Design the lower half of a split clamp that holds cable bundles on the moving links of a welding robot, 1,500 a year. It stands on a flat seat with two M6 screws 18 mm apart, each with a 12 mm washer, and takes half of a slit rubber insert of 42 mm outside diameter and 30 mm between its flanges, whose axis lies 37 mm above the seat and square to the line of the screws. The upper half meets it at the height of that axis and is drawn down by two M6 screws 54 mm apart, which reach 15 mm below the joint and are undone whenever cables are changed; the bundle may tug with 100 N along its length.

I mill the saddle from acetal. It needs no paint, has no hard edge for a cable, and 1,500 a year of so simple a block hardly justify a mould.

The block is 74 mm wide and 30 long, so the insert's flanges hold it endwise. The foot screws lie under the insert. Two 13 mm counterbores therefore go down through the half bore and leave a floor of 8 mm, and the heads disappear below the rubber. A tug of 100 N at 37 mm height tips the block over its 15 mm half length and loads each screw with 100 × 37 / (2 × 15) = 123 N, which is under 2 MPa below the washer.

The upper screws go straight into M6 threads 19 mm deep. Their 15 mm of grip is two and a half diameters, which suits plastic. The lower edges are bevelled 10 mm.

The model, in CadQuery:

```python
"""Clamp saddle."""

from math import radians, tan
import cadquery as cq

PITCH = 1  # M6

CLAMP_BORE = 42
CLAMP_WIDTH = 74
CLAMP_LENGTH = 30
CLAMP_AXIS = 37
CLAMP_FLOOR = 8
CLAMP_FEET, CLAMP_EARS = [(-9, 0), (9, 0)], [(-27, 0), (27, 0)]

# the bundle lies along y
w, top = CLAMP_WIDTH / 2, CLAMP_AXIS
bore = (
    cq.Workplane("XZ")
    .center(0, CLAMP_AXIS)
    .circle(CLAMP_BORE / 2)
    .extrude(CLAMP_LENGTH, both=True)
)
saddle = (
    cq.Workplane("XZ")
    .polyline([(-w + 10, 0), (w - 10, 0), (w, 10), (w, top), (-w, top), (-w, 10)])
    .close()
    .extrude(CLAMP_LENGTH / 2, both=True)
    .cut(bore)
)

# foot screws, in counterbores
saddle = (
    saddle.copyWorkplane(cq.Workplane("XY", origin=(0, 0, CLAMP_AXIS)))
    .pushPoints(CLAMP_FEET)
    .cboreHole(6.6, 13, CLAMP_AXIS - CLAMP_FLOOR)
)

# cap screws; a blind thread has its tap drill three pitches deeper
r, z = 6 / 2, -19
core, floor = r - PITCH / 2, z - 3 * PITCH
tapped = (
    cq.Workplane("XZ")
    .polyline([(0, 0), (r, 0), (r, z), (core, z), (core, floor),
               (0, floor - core * tan(radians(31)))])
    .close()
    .revolve(360, (0, 0), (0, 1))
)
for x, y in CLAMP_EARS:
    saddle = saddle.cut(tapped.translate((x, y, CLAMP_AXIS)))

result = saddle
```
